- One of two crossed ribs that shape a fan's domed inlet guard and carry its spiral of 5 mm wire, which is welded on from outside.
- Datum: the downstream edge of the guard's steel hoop; lengths run upstream.
- The hoop is 702 mm inside and 24 mm wide. The rib is welded into it at both ends.
- The other rib, 3 mm thick, crosses at a right angle on the axis. Both must lie in one surface, so that the wire touches both.
- The motor reaches 162 mm upstream with its screw heads, over 156 mm diameter; its fins, 200 mm across, end at 144 mm.
- Someone may push on the tip with 100 N.
- It should block little air. 320 a year.

Seen along the air, the rib should be thin, and along the air it should be deep. A 3 mm plate on edge does both. Laser-cut from mild steel, it has its final shape at once and welds easily to wire and hoop.

From the hoop its legs run straight for 134 mm, then it slopes to a tip at 237 mm. The slope sheds leaves and clears the motor: the rib's inner edge stays about 30 mm from the screw heads. The legs are 18 mm wide.

For the crossing I use a halved joint. At the tip the rib is 21.6 mm deep, and a 3.2 mm slot from outside takes half of it, so the other rib drops in flush. That is the weakest spot. Taken as a straight beam, with half the push on each rib, it bends with 50 × 702/4 = 8.8 N m. The 10.8 mm that remain see 150 MPa, below the 235 MPa yield.

The part in OpenSCAD (millimetres):

```openscad
// Inner guard rib. y = -188 is the downstream edge of the hoop, and -y runs upstream.

$fn = 96;
eps = 0.01;

SHELL = 5;  // wall of the plastic cowl round the hoop
SHELL_PLAY = 3;
COWL_R = 365;
COWL_FRONT = -212;
HOOP_T = 6;
HOOP_W = 24;
HOOP_R = COWL_R - SHELL - SHELL_PLAY;
RIB_R = HOOP_R - HOOP_T;
RIB_W = 18;
RIB_T = 3;
GUARD_KNEE = -322;
GUARD_TIP = -425;
KNEE_FILLET = 10;

foot = COWL_FRONT + HOOP_W;

// The open space inside the rib, rounded at the knees and sharp at the tip.
module opening() {
    inner = RIB_R - RIB_W;
    knee = GUARD_KNEE + 0.75 * RIB_W;
    tip = GUARD_TIP + 1.2 * RIB_W;
    slope = atan2(knee - tip, inner);

    hull() {
        polygon([[0, tip], [inner, foot + eps], [-inner, foot + eps]]);
        for (side = [-1, 1])
            translate([side * (inner - KNEE_FILLET),
                       knee + KNEE_FILLET * (1 / cos(slope) - tan(slope))])
                circle(r = KNEE_FILLET);
    }
}

// Two ribs cross in a halved joint at the guard's tip.
module guard_rib(slot_side) {
    linear_extrude(height = RIB_T)
        difference() {
            polygon([
                [0, GUARD_TIP],
                [RIB_R, GUARD_KNEE],
                [RIB_R, foot],
                [-RIB_R, foot],
                [-RIB_R, GUARD_KNEE]
            ]);
            opening();
            translate([0, GUARD_TIP + 0.6 * RIB_W + slot_side * RIB_W])
                square([RIB_T + 0.2, 2 * RIB_W], center = true);
        }
}

guard_rib(-1);
```
